Needed: a lid for the service opening in the side of a robot's forearm, through which a technician reaches a wrist motor and its plug. Coolant and chips hit it daily.

The forearm has a machined pad around the opening. Measure from the pad's middle, with y towards the wrist. The pad runs from y = −53 to +53 and is 70 mm wide at the elbow end and 66 mm at the wrist end. Its corners have radii of 10 mm (−x) and 24 mm (+x) at the elbow end and 6 mm at the wrist end. The opening is 44 × 76 mm, centred on (0, −2), with 12 mm corners. M4 threads, 7 mm deep, are at (±27, 46) and (0, −46). A 1 mm gasket goes between, squeezed to 0.85 mm.

Nothing inside rises above the pad. The forearm itself is a painted aluminium casting, and the lid should look like part of it. Yearly need: 450.

To look like part of the forearm, the lid takes the pad's outline and is cast and painted like it. A sand casting in A356 suits 450 a year. The sides lean in by 1 in 10, so the pattern draws easily, and the upper edge is rounded to 3 mm.

The top slopes from 15 mm at the elbow end to 7 mm at the wrist end. A solid lid of that shape would be thick at one end and would shrink unevenly, so it is cored out over the opening to leave a 4.5 mm roof. The land around the hollow is faced for the gasket.

The screw heads sit 4 mm above the pad in 8 mm counterbores. An M4 × 10 screw then reaches 6 mm into the 7 mm threads. At the low end the heads stand about 0.5 mm proud of the surface; at the high end the head is well sunk.

The part in CadQuery (millimetres):

```python
"""Forearm cover."""

import math
import cadquery as cq

GASKET_GAP = 0.85  # the gasket is squeezed by 15%
CLEARANCE = {2.5: 2.9, 3: 3.4, 4: 4.5, 5: 5.5, 6: 6.6, 8: 9, 12: 13.5}


def corners(x, y, centre=(0, 0)):
    return [(centre[0] + i * x, centre[1] + j * y) for i, j in ((1, 1), (-1, 1), (-1, -1), (1, -1))]


def outline(points, radius=0):
    """A face through the points; a third number, or radius, rounds that corner."""
    sketch = cq.Sketch().polygon([p[:2] for p in points + points[:1]])
    for x, y, *own in points:
        if own or radius:
            corner = cq.selectors.NearestToPointSelector((x, y, 0))
            sketch = sketch.reset().vertices(corner).fillet(own[0] if own else radius)
    return sketch.reset()


def beyond(plane, offset=0):
    """All that lies over a plane."""
    return cq.Workplane(plane).workplane(offset=offset).circle(600).extrude(300)


COVER_WALL = 4.5
LID_SCREW = (4, 14)  # only the size, M4, counts here; this lid's screws are 10 long
SIDE_LID_OUTLINE = [(33, 53, 6), (-33, 53, 6), (-35, -53, 10), (35, -53, 24)]
SIDE_LID_HEIGHTS = (15, 7)  # at its back and its front
SIDE_WINDOW = corners(22, 38, (0, -2))
SIDE_LID_SCREWS = [(27, 46), (-27, 46), (0, -46)]
SIDE_LID_SEAT = 4
SIDE_LID_TOP = cq.Plane(
    origin=(0, 0, sum(SIDE_LID_HEIGHTS) / 2),
    xDir=(1, 0, 0),
    normal=(0, SIDE_LID_HEIGHTS[0] - SIDE_LID_HEIGHTS[1], 2 * SIDE_LID_OUTLINE[0][1]),
)


def drafted(z):
    points = [(x - math.copysign(z / 10, x), y - math.copysign(z / 10, y), r - z / 10) for x, y, r in SIDE_LID_OUTLINE]
    return outline(points).moved(cq.Location(cq.Vector(0, 0, z)))


def side_cover_shapes():
    cover = (
        cq.Workplane("XY")
        .placeSketch(drafted(-4), drafted(SIDE_LID_HEIGHTS[0] + 1))
        .loft()
        .cut(beyond(SIDE_LID_TOP))
        .faces(">Z").edges().fillet(3)
    )
    room = (
        cq.Workplane("XY", origin=(0, 0, -4))
        .placeSketch(outline(SIDE_WINDOW, 12))
        .extrude(20, taper=8)
        .cut(beyond(SIDE_LID_TOP, -COVER_WALL))
        .faces(">Z").edges().fillet(2.2)
    )
    return cover, room


def make_forearm_cover():
    cover, room = side_cover_shapes()
    return (
        cover
        .cut(cq.Workplane("XY", origin=(0, 0, GASKET_GAP)).circle(600).extrude(-100))
        .cut(room)
        .copyWorkplane(cq.Workplane("XY", origin=(0, 0, SIDE_LID_HEIGHTS[0])))
        .pushPoints(SIDE_LID_SCREWS)
        .cboreHole(CLEARANCE[LID_SCREW[0]], 8, SIDE_LID_HEIGHTS[0] - SIDE_LID_SEAT)
    )


result = make_forearm_cover()
```
